Heights count up from the wheel's axle, depths outward from the robot's middle. The arm stands on an upright centreline.
- Four trim arms, two in front and two behind, all one shape: 200,000 a year. The rear ones hide a 0.9 mm lead that climbs from the battery bay to the shoulder.
- Frame: top at height 40.5, underside at 20.5. Between these, the guards reach depth 37.9 beside the arm.
- Bay end wall below the frame: outer face at depth 29.0, with a 3 mm wide upright slot on the centreline.
- Battery cover: on a tab whose top is at height 7.8, a lip 8 mm wide, from depth 30.4 outward, top at height 8.9. It closes after the arm is on.
- The chest lowers over the shoulder with an arch of 4.8 mm radius centred at height 42.6. Its roof has a hole 4.4 mm wide, at depth 24.8 to 26.4.
- The arm may reach depth 47.
- The 200 g robot topples onto its arms. No screws or tools.

Neighbours that close later can hold the arm, so it needs no fastener of its own. At the top, a lug 4 mm wide and 1.4 mm long stands 1.2 mm proud and catches in the hole of the chest's arch. At the foot, a 6 mm spur, 1.1 mm thick, sits behind the cover's lip. A tongue 2.8 mm wide enters the bay's 3 mm slot and stops the foot from swinging sideways.

The body is a round-ended ABS bar, 9.4 mm wide and 38 mm high, with its face at depth 42.4. It is a channel with 1.3 mm walls, open toward the robot, so the lead is laid in rather than threaded. Between the frame's top and underside the arm starts at depth 38.0, just clear of the guards.

The channel and the holding features form along the mould's pull, so no side cores are needed. The foot flares to 17.2 mm. A solid one is up to 5.2 mm thick beside the channel, four times the wall, and its visible slopes show sink marks. So each side of the foot is cored from the back along the same pull, 2.5 mm deep, to walls of 1.3 mm, and the bay's end wall hides the pockets. Only where a pocket's two walls join, beside the crease between foot and bar, is the foot about 2.2 mm thick. The face slopes back 45° below the knee and 50° above the elbow. Strength in a fall is to be tested.

CAD program (FreeCAD, mm):

```python
"""Arm. A channel from shoulder to foot that hides the leads; z points away from the robot."""

from math import cos, radians, sin, sqrt, tan

import FreeCAD as App
import Part
from FreeCAD import Vector

SIDES = (-1, 1)
WALL = 1.4
DRAFT = 1.0
LOW_DRAFT = 0.6  # tall walls, ribs and cores
LAND = 3.0  # a face as low as this needs no draft
PLAY = 0.2  # running and slip fits, on the diameter
GAP = 0.1  # between pieces that only pass or cover each other
LEAD = 0.3  # lead-in chamfers
FRAME_LOW, FRAME_TOP = 20.5, 40.5
BAY_END = 27.6
BAY_SLOT = 3.0  # takes the arm's tongue and the lead
COVER_Z = 6.5
COVER_TAB_H = 1.3
ARM_W = 9.4
ARM_LOW = 9.3
ARM_WALL = 1.3
SHOULDER_Z, SHOULDER_END = 42.6, 24.9
ARM_HIGH = SHOULDER_Z + ARM_W / 2
ARM_FACE, ARM_BACK = 42.4, 38.0
ARM_KNEE, ARM_ELBOW, ARM_KNEE_ANGLE, ARM_ELBOW_ANGLE = 19.0, 41.7, 45.0, 50.0
ARM_PANEL_W, ARM_PANEL_LOW, ARM_PANEL_HIGH, ARM_PANEL_H, ARM_BEVEL = 4.2, 12.6, 44.2, 0.4, 20.0
FOOT_W, FOOT_LOW, FOOT_R, FOOT_H, FOOT_TAPER = 17.2, 8.6, 4.6, 5.2, 38.0
FOOT_CORE_H = 2.5  # deeper, the mould's core would end in a knife edge
FOOT_BACK = BAY_END + WALL + GAP
ARM_LUG_W, ARM_LUG_L, ARM_LUG_H = 4.0, 1.4, 1.2
ARM_TONGUE = (14.2, 15.6)
SPUR_W, SPUR_T = 6.0, 1.1  # under the foot, behind the cell cover's lip


def rect(x0, x1, y0, y1, r=0.0):
    """The limits and corner radius of a profile."""
    return x0, x1, y0, y1, r


def slot(low, high, w):
    """Round-ended, along y from low to high."""
    return rect(-w / 2, w / 2, low, high, w / 2)


def outline(profile, z, inset=0.0):
    """The profile's wire at height z, set in by inset."""
    x0, x1, y0, y1, r = profile
    x0, x1, y0, y1 = x0 + inset, x1 - inset, y0 + inset, y1 - inset
    if not r:
        corners = [(x0, y0), (x1, y0), (x1, y1), (x0, y1), (x0, y0)]
        return Part.makePolygon([Vector(x, y, z) for x, y in corners])
    r -= inset

    def line(a, b):
        return Part.LineSegment(Vector(a[0], a[1], z), Vector(b[0], b[1], z)).toShape()

    def arc(a, b, c):
        return Part.Arc(Vector(a[0], a[1], z), Vector(b[0], b[1], z), Vector(c[0], c[1], z)).toShape()

    if x1 - x0 - 2 * r < 1e-6:
        middle = (x0 + x1) / 2
        return Part.Wire([
            line((x1, y0 + r), (x1, y1 - r)),
            arc((x1, y1 - r), (middle, y1), (x0, y1 - r)),
            line((x0, y1 - r), (x0, y0 + r)),
            arc((x0, y0 + r), (middle, y0), (x1, y0 + r)),
        ])
    c = r * (1 - sqrt(0.5))
    return Part.Wire([
        line((x0 + r, y0), (x1 - r, y0)),
        arc((x1 - r, y0), (x1 - c, y0 + c), (x1, y0 + r)),
        line((x1, y0 + r), (x1, y1 - r)),
        arc((x1, y1 - r), (x1 - c, y1 - c), (x1 - r, y1)),
        line((x1 - r, y1), (x0 + r, y1)),
        arc((x0 + r, y1), (x0 + c, y1 - c), (x0, y1 - r)),
        line((x0, y1 - r), (x0, y0 + r)),
        arc((x0, y0 + r), (x0 + c, y0 + c), (x0 + r, y0)),
    ])


def tapered(profile, z0, z1, angle=DRAFT):
    """The profile drawn from z0 to z1, narrowing toward z1."""
    if not angle:
        return Part.Face(outline(profile, z0)).extrude(Vector(0, 0, z1 - z0))
    inset = abs(z1 - z0) * tan(radians(angle))
    return Part.makeLoft([outline(profile, z0), outline(profile, z1, inset)], True, True)


def rise(profile, z0, z1, angle=None):
    """A wall, boss or pocket with its root or mouth at z0; it takes draft if it is higher than a land."""
    if angle is None:
        angle = 0 if abs(z1 - z0) <= LAND + 0.01 else DRAFT if abs(z1 - z0) < 8 else LOW_DRAFT
    return tapered(profile, z0, z1, angle)


def trim(shape, origin, normal):
    """Takes off all that lies beyond a plane."""
    beyond = Part.makeBox(200, 200, 100, Vector(-100, -100, 0))
    beyond.Placement = App.Placement(origin, App.Rotation(Vector(0, 0, 1), normal))
    return shape.cut(beyond)


def arm_body(inset, width, low, high, bevel=0.0):
    """A round-ended bar under the arm's three faces, each set in by inset and bevelled beside the panel."""
    body = rise(slot(low, high, width), SHOULDER_END, ARM_FACE - inset, LOW_DRAFT)
    for y, angle in ((ARM_KNEE, -ARM_KNEE_ANGLE), (ARM_KNEE, 0), (ARM_ELBOW, ARM_ELBOW_ANGLE)):
        normal = Vector(0, sin(radians(angle)), cos(radians(angle)))
        point = Vector(0, y, ARM_FACE) - normal * inset
        if angle:
            body = trim(body, point, normal)
        for i in SIDES if bevel else ():
            body = trim(
                body,
                point + Vector(i * (ARM_PANEL_W / 2 + LEAD), 0, 0),
                normal + Vector(i * tan(radians(bevel)), 0, 0),
            )
    return body.removeSplitter()


foot_top, under, (low, high) = FRAME_LOW - PLAY, FRAME_TOP + GAP, ARM_TONGUE
panel = slot(ARM_PANEL_LOW, ARM_PANEL_HIGH, ARM_PANEL_W)
channel = arm_body(ARM_PANEL_H + ARM_WALL, ARM_W - 2 * ARM_WALL, ARM_LOW + ARM_WALL, ARM_HIGH - ARM_WALL)
skin = ARM_WALL / cos(radians(FOOT_TAPER))  # the foot's sloping wall, measured along its back
hollow = rect(skin - FOOT_W / 2, FOOT_W / 2 - skin, FOOT_LOW + skin, foot_top + 2 * FOOT_R - skin, FOOT_R - skin)
kept = tapered(slot(ARM_LOW, ARM_HIGH, ARM_W), SHOULDER_END, FOOT_BACK + FOOT_H, 0)  # the channel's walls, and the foot's top
kept = kept.fuse(
    tapered(rect(-FOOT_W, FOOT_W, foot_top - GAP - ARM_WALL, ARM_HIGH), SHOULDER_END, FOOT_BACK + FOOT_H, 0)
).removeSplitter()

arm = arm_body(0, ARM_W, ARM_LOW, ARM_HIGH, ARM_BEVEL)
recess = tapered(panel, ARM_FACE, FOOT_BACK, LOW_DRAFT).cut(arm_body(ARM_PANEL_H, ARM_W, ARM_LOW, ARM_HIGH))
arm = arm.cut(recess).removeSplitter()
foot = rise(
    rect(-FOOT_W / 2, FOOT_W / 2, FOOT_LOW, foot_top + 2 * FOOT_R, FOOT_R), FOOT_BACK, FOOT_BACK + FOOT_H, FOOT_TAPER
)
arm = arm.fuse(foot).removeSplitter()
pockets = tapered(hollow, FOOT_BACK, FOOT_BACK + FOOT_CORE_H, FOOT_TAPER).cut(kept)
arm = arm.cut(pockets).removeSplitter()  # one in each side of the foot, against sink marks
spur = rise(
    rect(-SPUR_W / 2, SPUR_W / 2, COVER_Z + COVER_TAB_H + PLAY, ARM_LOW + LEAD), FOOT_BACK, FOOT_BACK + SPUR_T
)
arm = arm.fuse(spur).removeSplitter()
lug = rise(
    rect(-ARM_LUG_W / 2, ARM_LUG_W / 2, ARM_HIGH - ARM_LUG_H, ARM_HIGH + ARM_LUG_H),
    SHOULDER_END,
    SHOULDER_END + ARM_LUG_L,
)
arm = arm.fuse(lug).removeSplitter()
cross_wall = tapered(rect(-ARM_W, ARM_W, low, high), ARM_FACE - LAND, SHOULDER_END, LOW_DRAFT)
arm = arm.cut(channel.cut(cross_wall)).removeSplitter()
arm = arm.cut(rise(rect(-FOOT_W, FOOT_W, foot_top - GAP, under + GAP), SHOULDER_END, ARM_BACK)).removeSplitter()
arm = arm.cut(rise(rect(-FOOT_W, FOOT_W, 0, FRAME_LOW + WALL), SHOULDER_END, FOOT_BACK, 0)).removeSplitter()
tongue = rise(
    rect((PLAY - BAY_SLOT) / 2, (BAY_SLOT - PLAY) / 2, low + GAP, high - GAP), FOOT_BACK, BAY_END + PLAY
)
arm = arm.fuse(tongue).removeSplitter()  # on a cross wall

result = arm
Part.show(result)
```
